- Covers the controller board on a racing quadcopter's arm and guards the motor in gate strikes. The board's LEDs must show through.
- Datum: motor axis, y outward, z = 0 on the arm's top face. The arm is 27 mm wide.
- Motor bell: 30.5 mm diameter, turning, open above.
- Propeller: radius 88.9 mm; stay below z = 21 within it.
- Board: 19 mm wide, top face at z = 6.6, with a 5.4 mm hole at y = -111.3. Its outer end must be held down near y = -29. Contacts at x = ±6, y = -128.5 to -122, reach z = 11.4.
- Screws: 2.2 mm thread-forming, from below, at y = 20.3 and -111.3, entering 7 to 8 mm.
- Body shell: its side wall crosses the arm's axis near y = -126, its normal turned 39.4° toward +x. The opening is 27.8 mm wide at z = 0, 20.8 at 11.7, and peaks at 23.8. The cover ends just inside.
- 4,000 a year, for two of the four corners.

Light must pass and gates will be hit, so this is smoked polycarbonate, injection moulded with a 1.4 mm wall.

Round the motor the roof is flat at 11.3 mm, and its edges keep that height along the arm. That leaves 9.9 mm inside, too low for the contacts at the root, so a ridge climbs from y = -27 to 23.2 mm at y = -126. At the propeller's tip it has reached 18.7 mm, about 6 mm under the blade. Round the motor the cover widens to a six-sided guard, 46.6 mm across at its foot, with a 32 mm hole that clears the bell by 0.75 mm all round.

Two 4.6 mm bosses take the screws; the inner one passes through the board's hole. Two slim posts end at z = 6.6 and hold the board's tip down. The root is cut parallel to the body's side, which makes the part handed, and the cut leans 4° so that the mould can shut off there. Everything draws downward, without slides.

CAD program (FreeCAD, mm):

```python
"""Arm cover A. The cover of the rear left and the front right arm, with the guard round the motor."""

import math

import FreeCAD as App
import Part
from FreeCAD import Vector

MOTOR_R, ARM_ANGLE = 163, 39.4  # motor axes from the middle; arms from the cross axis
HEADINGS = (360 - ARM_ANGLE, 180 + ARM_ANGLE, 180 - ARM_ANGLE, ARM_ANGLE)
DRAFT, SHUT_OFF = 1, 4  # degrees: of moulded walls, and of edges where the mould's halves close on each other
BOARD_LIFT = 5
BOARD_T = 1.6
ARM_W = 27
ARM_NECK = -22
TOE_SCREW_Y = 20.3
COVER_SCREW_Y = -111.3
WALL, INSIDE_R, SHARP_CREASE = 1.5, 0.8, 60  # walls that turn by more degrees than this have the radius inside
COVER_WALL, COVER_H, RIDGE_H, COVER_ROOT_Y, COVER_END_X = 1.4, 11.3, 23.2, -145, 25.2
COVER_TOP_W, COVER_BORE, COVER_BLEND = 20, 32, 1
COVER_CORNERS = {
    "toe mid": (0, 28.5, 0), "toe": (7.5, 28.5, 0), "guard": (23.3, -0.9, 0), "neck": (ARM_W / 2, -22.5, 0), "root": (ARM_W / 2, COVER_ROOT_Y, 0), "root mid": (0, COVER_ROOT_Y, 0),
    "toe top mid": (0, 22, COVER_H), "toe top": (7.6, 22, COVER_H), "guard top": (19.7, -0.5, COVER_H), "neck top": (COVER_TOP_W / 2, -21.9, COVER_H),
    "eave": (COVER_TOP_W / 2, -110, COVER_H), "eave root": (COVER_TOP_W / 2, COVER_ROOT_Y + 1, COVER_H),
    "ridge start": (0, -27, COVER_H), "ridge top": (0, -126, RIDGE_H), "ridge root": (0, COVER_ROOT_Y + 2, RIDGE_H),
}
COVER_RIM = ("toe mid", "toe", "guard", "neck", "root", "root mid")
COVER_FACETS = (
    ("toe mid", "toe", "toe top", "toe top mid"), ("toe", "guard", "guard top", "toe top"), ("guard", "neck", "neck top", "guard top"),
    ("neck", "root", "eave root", "eave", "neck top"), ("ridge start", "toe top mid", "toe top", "guard top", "neck top", "eave"),
    ("ridge start", "eave", "ridge top"), ("eave", "eave root", "ridge root", "ridge top"), ("root mid", "ridge root", "eave root", "root"),
)
COVER_BOSS_D = 4.6
SMALL_PILOT_D = 1.8
COVER_POST, COVER_POST_D = (5.5, -29), 2  # hold the board's tip down on its heat pad
ARMS = [
    App.Placement(Vector(0, 0, 0), App.Rotation(Vector(0, 0, 1), heading - 90)) * App.Placement(Vector(0, MOTOR_R, 0), App.Rotation())
    for heading in HEADINGS
]
SLOPE = math.tan(math.radians(DRAFT))


def pair(point):
    """A point and its mirror image on the other side."""
    return [tuple(point), (-point[0], *point[1:])]


def both_sides(half):
    """The closed outline whose one half is given."""
    return [*half, *[(-x, y) for x, y in reversed(half) if x]]


def faceted(corners, facets, rim, wall=0.0):
    """A solid of flat facets, mirrored about x = 0, that stands on its rim. With wall: the room inside it."""
    points = {name: Vector(*at) for name, at in corners.items()}
    triangles = [(facet[0], a, b) for facet in facets for a, b in zip(facet[1:], facet[2:])]
    normals = [(points[b] - points[a]).cross(points[c] - points[a]).normalize() for a, b, c in triangles]
    for name in points if wall else ():
        inward = [n * -math.copysign(1, n.z) for n, triangle in zip(normals, triangles) if name in triangle]
        free = [Vector(n.x * bool(points[name].x), n.y, n.z * (name not in rim)) for n in inward]
        shift, pushes = Vector(0, 0, 0), [0.0] * len(free)
        for _ in range(300):  # the shortest move that leaves a wall to every facet at this corner
            for k, way in enumerate(free):
                push = max((wall - shift.dot(way)) / way.dot(way), -pushes[k])
                shift, pushes[k] = shift + way * push, pushes[k] + push
        points[name] = points[name] + shift
    loops = [[Vector(side * points[name].x, points[name].y, points[name].z) for name in triangle] for triangle in triangles for side in (1, -1)]
    loops.append([Vector(x, y, points[rim[0]].z) for x, y in both_sides([(points[name].x, points[name].y) for name in rim])])
    faces = [Part.Face(Part.makePolygon(loop + loop[:1])) for loop in loops]
    return Part.makeSolid(Part.makeShell(faces)).removeSplitter()


def rounded_inside(room):
    """The room inside a faceted shell, with a radius in each of its sharp creases."""
    corners = []
    for edge in room.Edges:
        if edge.BoundBox.ZMax < 0.1:  # the rim
            continue
        one, other = [face.normalAt(0, 0) for face in room.Faces if any(edge.isSame(e) for e in face.Edges)]
        half, out = one.getAngle(other) / 2, (one + other).normalize()
        middle = edge.CenterOfMass
        if half > math.radians(SHARP_CREASE / 2) and not room.isInside(middle + (one - other) * 0.1 - out * 0.01, 1e-6, True):
            along = (edge.Vertexes[-1].Point - edge.Vertexes[0].Point).normalize()
            across = along.cross(out)
            reach = edge.Length / 2 + INSIDE_R
            centre = middle - out * ((INSIDE_R - 0.02) / math.cos(half)) - along * reach
            ways = [out * math.cos(turn) + across * math.sin(turn) for turn in (-half, 0, half)]
            inner = [centre + way * INSIDE_R for way in ways]
            outer = [centre + way * WALL for way in ways]
            profile = Part.Wire([
                Part.Arc(*inner).toShape(),
                Part.LineSegment(inner[2], outer[2]).toShape(),
                Part.LineSegment(outer[2], outer[1]).toShape(),
                Part.LineSegment(outer[1], outer[0]).toShape(),
                Part.LineSegment(outer[0], inner[0]).toShape(),
            ])
            corners.append(Part.Face(profile).extrude(along * (2 * reach)))
    return room.cut(corners)


def tapered(d, height, foot):
    """A boss or core pin with draft, d at its foot."""
    return Part.makeCone(d / 2, d / 2 - height * SLOPE / 2, height, foot)


def cover_skin(wall=0.0):
    skin = faceted(COVER_CORNERS, COVER_FACETS, COVER_RIM, wall)
    if not wall:
        edges = [e for e in skin.Edges if e.CenterOfMass.z > 0.1 and e.CenterOfMass.y > ARM_NECK - 1]
        skin = skin.makeFillet(COVER_BLEND, edges)  # round the guard
    return skin


def cover_blank():
    """The skin, cut off where it ends under the canopy's side."""
    end = ARMS[3].inverse() * App.Placement(Vector(COVER_END_X, 0, 0), App.Rotation(Vector(0, 1, 0), 90 + SHUT_OFF))
    kept = Part.makeBox(400, 400, 400, Vector(-200, -200, 0)).transformed(end.toMatrix())
    return cover_skin().common(kept)


room = rounded_inside(cover_skin(COVER_WALL))
posts = [
    Part.makeCone(COVER_BOSS_D / 2, COVER_BOSS_D / 2 + RIDGE_H * SLOPE / 2, RIDGE_H, Vector(0, y, 0))
    for y in (TOE_SCREW_Y, COVER_SCREW_Y)
]
posts += [
    Part.makeCone(COVER_POST_D / 2, COVER_POST_D / 2 + COVER_H * SLOPE, COVER_H, Vector(*at))
    for at in pair((*COVER_POST, BOARD_LIFT + BOARD_T))
]
room = room.cut(posts)

cover = cover_blank().cut(room)
bore_h = 2 * COVER_WALL + 1
cover = cover.cut(Part.makeCylinder(COVER_BORE / 2, bore_h, Vector(0, 0, COVER_H - bore_h / 2)))
for y, depth in ((TOE_SCREW_Y, COVER_H - COVER_WALL), (COVER_SCREW_Y, 18.5)):
    cover = cover.cut(tapered(SMALL_PILOT_D + 0.1, depth, Vector(0, y, 0)))

result = cover
Part.show(result)
```
